An airbag packed under a drone needs a lid that stays shut in flight, opens by the bag's first pressure and then serves as the bag's landing plate. The chamber's mouth is 54 × 73 mm with 9 mm corners and 1.1 mm walls, and its rim plane and middle are the datum: each short wall has a 2.4 mm hole in its middle, 3.1 mm above the rim, and straps 12 mm wide and 0.5 mm thick turn round the long walls' rims 5.5 mm ahead of the middle and 22.5 mm behind it. The drone's feet stand 8 mm below the rim. The lid stays fixed to the bag's flat underside, round a relief valve 11.4 mm across that sticks out by 1.75 mm and must blow off freely. Hold it with about 10 N; 300 a year.

Ten newtons over the chamber's 51.8 × 70.8 mm opening is less than 0.03 bar, so the first gas pushes the lid off. The catch needs a light spring, and sintered nylon gives plate and spring in one piece without a mould.

The plate is 0.9 mm thick and leaves 7 mm above the ground. A lip 1.1 mm thick fits inside the walls with 0.3 mm of play. At each end the plate is cut away over 24 mm, so the lip there becomes a free bridge with a cone-shaped stud in its middle. The stud enters its hole by 0.6 mm; bending the bridge that far takes about 5 N.

Four notches, 13 mm wide, let the straps pass. On the bag's side, a ring 38 mm across and 6.25 mm high is the bonding face. It surrounds the valve, keeps the plate 3.6 mm away from it, and a 14 mm hole lets the gas out while the bag is in the air. On smooth, flat ground a plain plate covers that hole, and the closed ring leaves the gas no other way: the valve then cannot blow off under a landed bag, which may burst. So the underside has six radial ribs, 2 mm wide and 2 mm high, that start at the hole. They leave (44 − 12) × 2 = 64 mm² round the hole, more than the 57 mm² of the valve's 8.5 mm bore, and the packed lid still stands 5 mm above the ground. The two side ribs end 24 mm from the middle, just short of the front straps' notches; the other four run 40 mm, nearly to the plate's corners, and keep clear of the bridges.

The model, in CadQuery:

```python
"""Chamber lid. Bonded to the bag's hub. Over the packed bag, a stud on a sprung bridge at each end snaps into the chamber; together they hold 10 N.
z = 0 is the plate's ground side, with its ribs below: the chamber's rim lies at z = 0.9, its middle at x = y = 0, and the drone's nose points to +y."""

import cadquery as cq

HUB_Y = 20  # middle between the straps, from the same zero as CHAMBER_Y
CLOTH = 0.25  # nylon knit, heat moulded, with a TPU film on its gas side; it bears 16 N/mm
TIE_W = 12
TIE_Y = 14
HUB_BOTTOM = 6.5
CAST_WALL = 1.1
CHAMBER_W, CHAMBER_L, CHAMBER_R, CHAMBER_REAR = 54, 73, 9, -8  # bag chamber, open below
CHAMBER_Y = CHAMBER_REAR + CHAMBER_L / 2
LID_T, LID_STUD_Z = 0.9, 4  # the lid's studs snap into two holes of the chamber
UP = (True, True, False)
LID_LIP, LID_PLAY, LID_BRIDGE, LID_VENT = 1.1, 0.3, 24, 14
LID_RIB, LID_RIBS = 2, [(0, 24), (60, 40), (120, 40)]  # width and height; angle of each opposite pair, and its reach from the middle

height, inset = HUB_BOTTOM - CLOTH, CAST_WALL + LID_PLAY
end = CHAMBER_L / 2 - inset


def rounded_box(width, length, radius, thickness):
    return cq.Workplane().box(width, length, thickness, centered=UP).edges("|Z").fillet(radius)


lid = (
    rounded_box(CHAMBER_W, CHAMBER_L, CHAMBER_R, LID_T)
    .rarray(1, 2 * end, 1, 2)
    .rect(LID_BRIDGE, 2 * LID_LIP + 2)
    .cutBlind(LID_T)
)
for angle, reach in LID_RIBS:  # ribs that keep the relief valve's way open on flat ground
    rib = cq.Workplane().rect(2 * reach, LID_RIB).extrude(-LID_RIB)
    lid = lid.union(rib.rotate((0, 0, 0), (0, 0, 1), angle))
lid = lid.cut(cq.Workplane().circle(LID_VENT / 2).extrude(LID_RIB, both=True))

lip_w, lip_l, lip_r, lip_h = CHAMBER_W - 2 * inset, 2 * end, CHAMBER_R - inset, LID_STUD_Z - 0.6
lip = rounded_box(lip_w, lip_l, lip_r, lip_h).cut(
    rounded_box(lip_w - 2 * LID_LIP, lip_l - 2 * LID_LIP, lip_r - LID_LIP, lip_h)
)
ties = (  # where the ties turn in round the chamber's rim
    cq.Workplane(origin=(0, HUB_Y - CHAMBER_Y, 0))
    .rarray(CHAMBER_W, 2 * TIE_Y, 2, 2)
    .box(2 * (inset + LID_LIP), TIE_W + 1, height, centered=UP)
)
lid = lid.union(lip).cut(ties)

lid = lid.union(
    cq.Workplane().rarray(1, 2 * end - LID_LIP, 1, 2).box(6, LID_LIP, LID_STUD_Z + 1.6, centered=UP)
)
for s in (1, -1):
    stud = cq.Solid.makeCone(
        1.3, 0.5, LID_PLAY + 0.6, pnt=cq.Vector(0, s * end, LID_STUD_Z), dir=cq.Vector(0, s, 0)
    )
    lid = lid.union(cq.Workplane(obj=stud))
lid = lid.union(cq.Workplane().circle(19).circle(16).extrude(height))

result = lid
```
